A welding cell's rear posts need a member along their tops that ties them in line and takes the rear ends of the cross beams under the roof. From its left end, five posts 76.2 mm square have their middles at 38.1, 738.5, 2,027, 3,316 and 4,605 mm; three cross beams, 127 wide and 152.4 high, meet its front face at 63.5, 738.5 and 4,573.5 mm, with their undersides level with the post tops. The second and third cross beams each bring up to 3 kN down, somebody may push sideways with 1 kN between two posts, and 20 are needed a year for indoor use.

Both loaded cross beams land over posts. The right one is 31.5 mm off its post's middle, still inside the 38.1 mm half width. The beam therefore ties more than it carries.

The sideways push is the bending case: 1,000 N x 1,289 mm / 4 = 322 N·m. On a section modulus of 52,700 mm³ that is 6 N/mm², so the neighbours set the size and not the strength.

I take S235 box section, 76.2 x 152.4 x 4.76 mm. Its width matches the posts, so both faces lie flush with them. Its height matches the cross beams, so they lie level with it above and below. Its front face is flat over only 133.4 mm, between corners of 9.5 mm radius. The cross beams' sides are welded to that flat, and the seams along their tops and undersides fill the grooves at the rounded corners.

It is sawn square to 4,643.1 mm, which ends flush with the outer faces of the end posts. Everything is welded to it, so it has no holes. It is coated after welding.

CAD program (CadQuery, mm):

```python
"""Back beam."""

import cadquery as cq

LIGHT = 4.76
CELL_X = (-1570, 3450)
POST = (76.2, 76.2, LIGHT)  # across, up, wall
RIGHT_WALL = 3035
CARRIER = (76.2, 152.4, LIGHT)

w, h, wall = CARRIER
length = RIGHT_WALL + POST[0] / 2 - CELL_X[0]

bore = (
    cq.Workplane("YZ")
    .rect(w - 2 * wall, h - 2 * wall)
    .extrude(length)
    .edges("|X")
    .fillet(wall)
)

beam = (
    cq.Workplane("YZ")
    .rect(w, h)
    .extrude(length)
    .edges("|X")
    .fillet(2 * wall)
    .cut(bore)
)

result = beam
```
